A light roller trails on the lawn under a robot mower. When the machine is lifted the roller falls, and this arm must push a switch lever. Datum: the pivot axis, midway across.

- Pivot block and roller: each 49 wide, on an 8 mm sleeve 50 long with an M5 bolt. The roller is 20 across, its axis 95 behind and 33.5 below.
- Lawn: 43.5 below.
- Deck: underside 7.5 above, top 16.5 above. A slot, centred 28 to the left and 15 wide, runs from 4 behind the pivot to 16 ahead.
- Switch: on the deck behind that slot, pushed rearward. The slot's rear end stops the fall at 20 mm.
- Blade guard: 10.5 ahead.

Over stones the roller folds up to the deck. In reverse the arm must ride up edges 12 high. It carries only its own weight and the roller's. Ten a year, outdoors.

The arm must be light, carry two pivots and reach through the deck, all in one piece. Powder-printed PA12 gives that shape without tooling.

It is a fork with 6 mm legs, 50 apart. The bolts clamp the legs on the sleeves' ends, so block and roller keep 0.5 mm of play each side. The eyes are 13 mm across, with 5.2 bores. A 20 x 4 web ties the legs.

The left leg goes on as a finger, 8 mm wide, reaching 28 from the pivot. A 20 mm fall turns the arm 12.7 degrees, so the finger leans forward by that angle at rest. Fallen, it stands upright against the slot's end, 11.5 mm proud of the deck.

Both legs end in a 35 degree skid. Its rounded tip is about 21 mm behind the roller's axis and 12.7 above the lawn, so a 12 mm edge meets its underside.

The part in CadQuery (millimetres):

```python
"""Feeler arm. A fork that hangs from the origin, with z across the mower; both legs end in a skid, and the left one goes on as the finger."""

from math import asin, atan2, cos, degrees, hypot, radians, sin, tan
import cadquery as cq

PLY = 9
DECK_TOP = 60
DECK_UNDER = DECK_TOP - PLY
CLOSE = {4: 4.2, 5: 5.2}  # bores close round a screw
FEELER_TRAIL, FEELER_DROP = 95, 20
FEELER_W = 50
FEELER_T = 6
FEELER_EYE_D = 13
FEELER_WEB = (20, 4)
FEELER_FINGER = (24, 8)
ROLLER_D = 20
SKID_L, SKID_H, SKID_RAMP, SKID_R = 22, 13, 35, 1  # its tip behind the roller's axis and over the lawn; its slope; the tip's radius
FEELER_BLOCK_R = 7.5
FEELER_Z = DECK_UNDER - FEELER_BLOCK_R
FEELER_L, FEELER_SLOPE = hypot(FEELER_TRAIL, FEELER_Z - ROLLER_D / 2), degrees(atan2(FEELER_Z - ROLLER_D / 2, FEELER_TRAIL))
FEELER_SWING = [round(degrees(asin((FEELER_Z - z) / FEELER_L)) - FEELER_SLOPE, 1) for z in (DECK_UNDER - ROLLER_D / 2, ROLLER_D / 2 - FEELER_DROP)]  # folded up, and fallen
SIDES = (-1, 1)  # left, right: the arm's z points to the mower's right


def polar(radius, angle, centre=(0, 0)):
    return (centre[0] + radius * cos(radians(angle)), centre[1] + radius * sin(radians(angle)))


ROLLER = (-FEELER_TRAIL, ROLLER_D / 2 - FEELER_Z)

finger_l, finger_w = FEELER_FINGER
eye_r = FEELER_EYE_D / 2
sole = ROLLER_D / 2 - FEELER_EYE_D / 2 - FEELER_Z
tip = (-FEELER_TRAIL - SKID_L, SKID_H - FEELER_Z)
heel = (tip[0] + (tip[1] - sole) / tan(radians(SKID_RAMP)), sole)

arm = (
    cq.Workplane("XY")
    .pushPoints([polar(-2 * FEELER_L / 3, FEELER_SLOPE)])
    .slot2D(*FEELER_WEB, angle=FEELER_SLOPE)
    .extrude(FEELER_W / 2, both=True)
)
for s in SIDES:
    plane = cq.Workplane("XY", origin=(0, 0, s * FEELER_W / 2))
    leg = (
        plane.moveTo(*tip)
        .lineTo(*heel)
        .lineTo(-FEELER_TRAIL, sole)
        .threePointArc(polar(eye_r, FEELER_SLOPE / 2 - 90, ROLLER), polar(eye_r, FEELER_SLOPE - 90, ROLLER))
        .lineTo(*polar(eye_r, FEELER_SLOPE - 90))
        .threePointArc(polar(eye_r, FEELER_SLOPE), polar(eye_r, FEELER_SLOPE + 90))
        .close()
        .extrude(s * FEELER_T)
        .edges("|Z")
        .edges("<X")
        .fillet(SKID_R)
    )
    if s < 0:
        finger = (
            cq.Workplane("XY", origin=(0, 0, s * FEELER_W / 2))
            .pushPoints([polar(finger_l / 2, 90 - FEELER_SWING[1])])
            .slot2D(finger_l + finger_w, finger_w, angle=90 - FEELER_SWING[1])
            .extrude(s * FEELER_T)
        )
        leg = leg.union(finger)
    arm = arm.union(leg)

arm = (
    arm.faces(">Z")
    .workplane(origin=(0, 0, 0))
    .pushPoints([(0, 0), ROLLER])
    .hole(CLOSE[5])
)

result = arm
```
